This piece hangs an 80 mm square servo motor of 2.5 kg, shaft up, under the shoulder plate of a robot arm and centres it on the joint. The motor has a 70 mm pilot, four holes for M6 on a 90 mm circle at 45° to its sides, and a shaft that stands 40 mm above its face and must end 25 mm above the plate's underside; the plate has an 82 mm bore and four M6 threads on a 119 mm circle, 33.75° from the motor's sides. The motor's torque reaction is about 7 N m at peak, reducer grease above must not leak out past the motor's face, and the yearly number is 1,500.

Two centrings on one axis make this a lathe part. It is turned from hollow 6061 bar, so little is cut away in the middle, then drilled.

The shaft sets the thickness: 40 - 25 = 15 mm. A spigot of 81.96 mm, 4 high, enters the plate's bore, and the 70 mm bore takes the motor's pilot. The outside is 132 mm, which leaves the M6 heads on the 119 mm circle fully supported. At 33.75° those heads stand beside the motor's square body, so a key reaches them from below.

The motor's screws go into blind threads 9.5 mm deep. The drill stops at 12 of the 15 mm, so no grease comes down through them. A groove 1.2 mm deep in the face that meets the motor, between pilot and threads, holds an O-ring of 1.5 mm cord.

CAD program (CadQuery, mm):

```python
"""J1 motor flange."""

import cadquery as cq

PITCH = {3: 0.5, 4: 0.7, 5: 0.8, 6: 1, 8: 1.25, 10: 1.5}
TAP_DRILL = {3: 2.5, 4: 3.3, 5: 4.2, 6: 5, 8: 6.8, 10: 8.5}
CLEAR = {3: 3.4, 4: 4.5, 5: 5.5, 6: 6.6, 8: 9}
LEAD_IN = 0.5
PILOT_PLAY = 0.04  # comes off every spigot
M1 = dict(pilot=70, circle=90, screw=6)
J1 = dict(motor=M1, hole=82, flange_d=132, flange_t=15, flange_circle=119, flange_screw=6, motor_thread=9.5)
FLANGE_TURN = 33.75
SPIGOT_H = 4
GLAND_DEEP = 1.2
GLAND_WIDE = 2.1


def drill_depth(size, deep):
    return deep + 2.5 * PITCH[size]


def motor_flange_profile(joint):
    """(diameter, z), from the spigot's end round the outside to the motor's face."""
    spigot, t, c = joint["hole"] - PILOT_PLAY, joint["flange_t"], LEAD_IN
    return [
        (spigot - 2 * c, t + SPIGOT_H),
        (spigot, t + SPIGOT_H - c),
        (spigot, t),
        (joint["flange_d"] - 2 * c, t),
        (joint["flange_d"], t - c),
        (joint["flange_d"], c),
        (joint["flange_d"] - 2 * c, 0),
    ]


joint = J1

motor, t = joint["motor"], joint["flange_t"]
pilot, screw, deep = motor["pilot"], motor["screw"], joint["motor_thread"]
profile = [*motor_flange_profile(joint), (pilot + 2 * LEAD_IN, 0), (pilot, LEAD_IN), (pilot, t + SPIGOT_H)]
seal = pilot + 3

flange = (
    cq.Workplane("XZ")
    .polyline([(d / 2, z) for d, z in profile])
    .close()
    .revolve(360, (0, 0), (0, 1))
)

# The O-ring's groove on the motor's face
flange = flange.cut(
    cq.Workplane("XY").circle(seal / 2 + GLAND_WIDE).circle(seal / 2).extrude(GLAND_DEEP)
)

flange = flange.cut(
    cq.Workplane("XY")
    .polarArray(joint["flange_circle"] / 2, FLANGE_TURN, 360, 4)
    .circle(CLEAR[joint["flange_screw"]] / 2)
    .extrude(t)
)

# Blind threads, with the tap drill's run-out under them
for d, depth in [(TAP_DRILL[screw], drill_depth(screw, deep)), (screw, deep)]:
    flange = flange.cut(
        cq.Workplane("XY")
        .polarArray(motor["circle"] / 2, 45, 360, 4)
        .circle(d / 2)
        .extrude(depth)
    )

result = flange
```
